Small plastic rollers hold the robot's tracks in line between the wheels. Each runs on a pin that stands out from a side plate, and that pin is yours.

Zero is the plate's outer face. The plate is 5 mm thick with a 9 mm hole, and an M6 x 16 screw with a 1.6 mm washer comes through from behind. The acetal roller is centred 34 mm out. It has a 12 mm bore, 14 mm long, and turns directly on the pin without grease, in dust. A 16 mm cap with an M4 screw keeps it on.

On a stair edge, one roller may carry the whole loaded robot, 257 N: 23 kg, with 30 N on the deck and 0.1 kg on the camera head. Inboard of the roller, nothing may be thicker than 26 mm. There are sixteen in each robot, so 160 a year.

With the load 34 mm out, the plate sees 257 × 34 = 8.7 N m. A 9 mm spigot in 5 mm of plate cannot hold that moment. A 24 mm flange, 3 mm thick, therefore bears on the plate's face and takes the moment together with the M6 screw, while the spigot takes the side load. The spigot is 4.5 mm long, short of the plate's back, so the screw pulls the flange tight.

From the flange a 15 mm shank runs out to the roller. Its root is the weakest section, because the M6 hole passes through it: 257 × 31 mm / 323 mm³ = 25 MPa. Aluminium is ample, and 7075-T6 gives strong threads.

The journal is 11.85 mm in diameter and 14.4 mm long, so the roller has 0.15 mm of play across and 0.4 mm along. Anodising gives the acetal a hard, dry surface to run on. The whole pin is turned from bar and tapped at both ends.

CAD program (FreeCAD, mm):

```python
"""Roller pin, drawn along z from the inner end of its spigot. The plate's outer face is at z = 4.5, and the roller lies toward +z."""

import FreeCAD as App
import Part
from FreeCAD import Vector

EDGE = 0.3  # chamfer on this pin's turned edges; the usual one is 0.5
FIT = 0.04  # play of a pilot, taken off the spigot
PITCH = {2: 0.4, 3: 0.5, 4: 0.7, 5: 0.8, 6: 1, 8: 1.25, 16: 1.5}  # metric threads
PLATE = 5
ROLLER_REACH = 34
ROLLER_BORE_L = 14
ROLLER_PLAY = 0.2
PIN_D, PIN_SEAT, PIN_SPIGOT, PIN_FLANGE, PIN_THREAD, PIN_CAP_THREAD = 12, 9, PLATE - 0.5, (24, 3), 15.5, 8  # the flange takes the roller's moment, the spigot its load
ROLLER_PIN = [
    (PIN_SEAT - FIT, PIN_SPIGOT),
    PIN_FLANGE,
    (15, ROLLER_REACH - PIN_FLANGE[1] - ROLLER_BORE_L / 2 - ROLLER_PLAY),
    (PIN_D - 0.15, ROLLER_BORE_L + 2 * ROLLER_PLAY),
]
FLIP = App.Placement(Vector(0, 0, 0), App.Rotation(Vector(1, 0, 0), 180))


def length_of(steps):
    return sum(length for _, length in steps)


def stepped(steps, edge=EDGE):
    """(radius, z) along a stepped shaft, with every proud corner chamfered."""
    points, z = [], 0
    for k, (d, length) in enumerate(steps):
        low, high = (not 0 <= n < len(steps) or d - steps[n][0] > 3 * edge for n in (k - 1, k + 1))
        r, small = d / 2, d / 2 - edge
        points += [(small, z), (r, z + edge)] if low else [(r, z)]
        z += length
        points += [(r, z - edge), (small, z)] if high else [(r, z)]
    return points


def turned(points):
    """Solid of revolution about z from a closed outline of (radius, z) points."""
    corners = [Vector(r, 0, z) for r, z in points]
    section = Part.Face(Part.makePolygon(corners + corners[:1]))
    return section.revolve(Vector(0, 0, 0), Vector(0, 0, 1), 360)


def tapped(place, d, depth):
    """Blind tapped hole: the thread, and three pitches of core hole with the drill's point below it."""
    core, deep = (d - PITCH[d]) / 2, depth + 3 * PITCH[d]
    hole = turned([(0, 0), (d / 2, 0), (d / 2, -depth), (core, -depth), (core, -deep), (0, -deep - 0.6 * core)])
    return hole.transformed(place.toMatrix())


length = length_of(ROLLER_PIN)
pin = turned(stepped(ROLLER_PIN) + [(0, length), (0, 0)])
pin = pin.cut(tapped(FLIP, 6, PIN_THREAD))
pin = pin.cut(tapped(App.Placement(Vector(0, 0, length), App.Rotation()), 4, PIN_CAP_THREAD))

result = pin
Part.show(result)
```
